A gripper arm swings a microplate. Its hub is the origin, y runs to the gripping point, z away from the plate. 300 a year.

- Hub: clamps a 15 mm ball spline nut, releasable.
- Gripping point: M3 needle screw at (0, 190), pointing to -z. Grip 20 N, 27.5 at peak.
- A second arm, this one's mirror image, turns in step, upright together, in the same z range, about an axis 60 mm to the left; both swing ±116°. Its hub has a radius of 14.2 mm, its tip is 3 mm thick and its finger 9.1, both from z 0. Where they cross, allow for bending: 1.8 mm at its tip, 1 mm at its finger.
- Upright and raised, whatever lies above y 163 enters a slot that ends at z 4 and x 16.
- Covers leave 12 mm in z everywhere.
- Midway between the two axes stands a fixed bar in the same z range. Seen with the arm upright, it is 12.6 mm wide in x and has round ends that reach y ±22.3.
- The plate stays level as the arms turn. It has a wider flange below the gripping point, and a swung arm lies along it.

In this arm's frame the other hub crosses the straight line to the tip at 90°, at y 60, and lies at x 26, y 54 at 116°. So the arm bows out to x 55 and passes that hub with 0.8 mm. Near its own hub, its inner edge passes the fixed bar with 0.8 mm too.

It is 11 mm thick for stiffness and steps down to a 3 mm tip for the slot. At the tip's root the cut under the heel leaves 2.74 mm, measured aslant from its corner to the step's radius, so the peak grip gives 27.5 x 41 / 10.8 = 104 MPa. I mill it from 7075-T6, whose high yield keeps a thin tip from staying bent after a knock. The step has 1.5 mm radii.

Where the arms cross, the plate side is cut back: 5 mm deep for the other tip, which leaves 2 mm of room, and 10.2 mm for its finger. A shallower cut of 1.5 mm keeps the finger's heel off the plate's flange.

The hub is slit and pinched by one M3 screw, so the arm can be taken off or reset.

The model, in CadQuery:

```python
"""Arm right."""

import math
import cadquery as cq

LOCK_D = 10
SPLINE_NUT = (15, 37)
ARM_T = 11
ARM_L = 190
ARM_HUB_R = 14.2
ARM_EDGE = 0.5
TIP_R, TIP_T, FINGER_T, STEP_R = 3.2, 3, 9.1, 1.5
JOGGLE, FINGER_ROOM = TIP_T + 2, FINGER_T + 1.1  # they clear the other arm as the hardest grip bends it
HEEL, HEEL_RELIEF = 148, 1.5  # the finger's heel gives 1 less than its needle, so it is cut back from the plate's flange
FINGER_X, PEAK_Y, TIP_FROM, RELIEF = (3.2, 11.8), 131, 149.5, (92, 138)
SLIT_ANGLE, SLIT_W, PINCH_R, PINCH_SEAT, PINCH_THREAD = 62, 1.6, 12.5, 3.5, 13
PITCH = {2: 0.4, 2.5: 0.45, 3: 0.5, 4: 0.7, 5: 0.8, 6: 1, LOCK_D: 1}  # coarse, but for M10 x 1
CLEAR = {2: 2.4, 2.5: 2.9, 3: 3.4, 4: 4.5, 5: 5.5, 6: 6.6}
COUNTERBORE = {2.5: 5.2, 3: 6.2, 4: 8, 5: 9.5, 6: 11}
LEAD_IN = 0.3


def about(centre, points):
    return [(centre[0] + a, centre[1] + b) for a, b in points]


def polar(radius, angle):
    return radius * math.cos(math.radians(angle)), radius * math.sin(math.radians(angle))


def block(x0, x1, y0, y1, z0, z1):
    return cq.Workplane("XY").box(x1 - x0, y1 - y0, z1 - z0, centered=False).translate((x0, y0, z0))


def layer(outline, z0, z1):
    """An outline raised between two heights."""
    return cq.Workplane("XY", origin=(0, 0, z0)).placeSketch(outline).extrude(z1 - z0)


def pinch():
    """The seat of an arm's pinch screw, square to its slit."""
    along, across = cq.Vector(*polar(1, SLIT_ANGLE)), cq.Vector(*polar(1, SLIT_ANGLE + 90))
    seat = along * PINCH_R + across * PINCH_SEAT
    return cq.Workplane(cq.Plane(origin=(seat.x, seat.y, ARM_T / 2), normal=(across.x, across.y, 0)))


def arm_plans():
    """The outlines of the whole arm and of its raised body, which ends in a round peak."""
    inner, outer = FINGER_X
    bends = [((31.7, -7.8), 4), ((55.4, 14.3), 20), ((55.4, 58.9), 25), ((outer, 133), 3.2), ((outer, 176.5), 4)]
    bends_back = [((inner, 181.3), 3.2), ((inner, 113), 4), ((27.6, 70.3), 6), ((50, 58), 12), ((36, 33), 18), ((37.5, 5), 7.5), ((10.8, 20.3), 1)]
    hub_low, hub_high = polar(ARM_HUB_R, -78), polar(ARM_HUB_R, 118)
    tip_out, tip_in = (about((0, ARM_L), [polar(TIP_R, a)])[0] for a in (38, 214))
    wire = (
        cq.Workplane("XY")
        .polyline([hub_low, *(p for p, _ in bends), tip_out])
        .threePointArc((0, ARM_L + TIP_R), tip_in)
        .polyline([*(p for p, _ in bends_back), hub_high], includeCurrent=True)
        .threePointArc((-ARM_HUB_R, 0), hub_low)
        .close()
        .val()
    )
    outline = cq.Sketch().face(wire)
    for (x, y), radius in bends + bends_back:
        outline = outline.vertices(cq.selectors.NearestToPointSelector((x, y, 0))).fillet(radius).reset()
    body = (
        outline.copy()
        .polygon([(-2, 111), (20, 149), (20, 200), (-9, 200), (-9, 111), (-2, 111)], mode="s")
        .push([(outer + 0.4, PEAK_Y + 5)])
        .rect(10, 10, mode="s")
        .reset()
        .vertices(">Y")
        .fillet(1.2)
        .reset()
    )
    return outline, body


outline, body = arm_plans()
piece = (
    layer(outline, 0, FINGER_T)
    .union(layer(body, FINGER_T, ARM_T))
    .faces(">Z")
    .edges()
    .chamfer(ARM_EDGE)
)

piece = (
    piece.cut(block(-60, 60, TIP_FROM, 200, TIP_T, ARM_T))
    .edges("|X")
    .edges(cq.selectors.BoxSelector((0, TIP_FROM - 0.5, 0), (20, TIP_FROM + 0.5, ARM_T)))
    .fillet(STEP_R)
)
piece = piece.cut(block(-60, 60, *RELIEF, 0, JOGGLE))  # the other arm's tip passes here
piece = piece.cut(block(-60, 60, RELIEF[1], HEEL, 0, HEEL_RELIEF))
piece = piece.cut(block(4, 24.5, 72, 98.5, 0, FINGER_ROOM).edges("|Z").fillet(3.2))  # and its finger here, at the end of the swing

# The hub's bore with its lead-in, and the slit
piece = (
    piece.cut(cq.Workplane("XY").circle(SPLINE_NUT[0] / 2).extrude(ARM_T))
    .edges(cq.selectors.NearestToPointSelector((0, 0, 0)))
    .chamfer(LEAD_IN)
)
slit = cq.Workplane("XY").center(15, 0).rect(24, SLIT_W).extrude(ARM_T)
piece = piece.cut(slit.rotate((0, 0, 0), (0, 0, 1), SLIT_ANGLE))

# The needle's hole in the tip
piece = piece.cut(cq.Workplane("XY").center(0, ARM_L).circle(3 / 2).extrude(TIP_T))

# The pinch screw's counterbore, clearance, thread and core
core = 3 - PITCH[3]
mouth = pinch().workplane(offset=9)
for d, depth in [(COUNTERBORE[3], 9), (CLEAR[3], 9 + PINCH_SEAT), (3, 9 + PINCH_THREAD), (core, 10.5 + PINCH_THREAD)]:
    piece = piece.cut(mouth.circle(d / 2).extrude(-depth))

result = piece
```
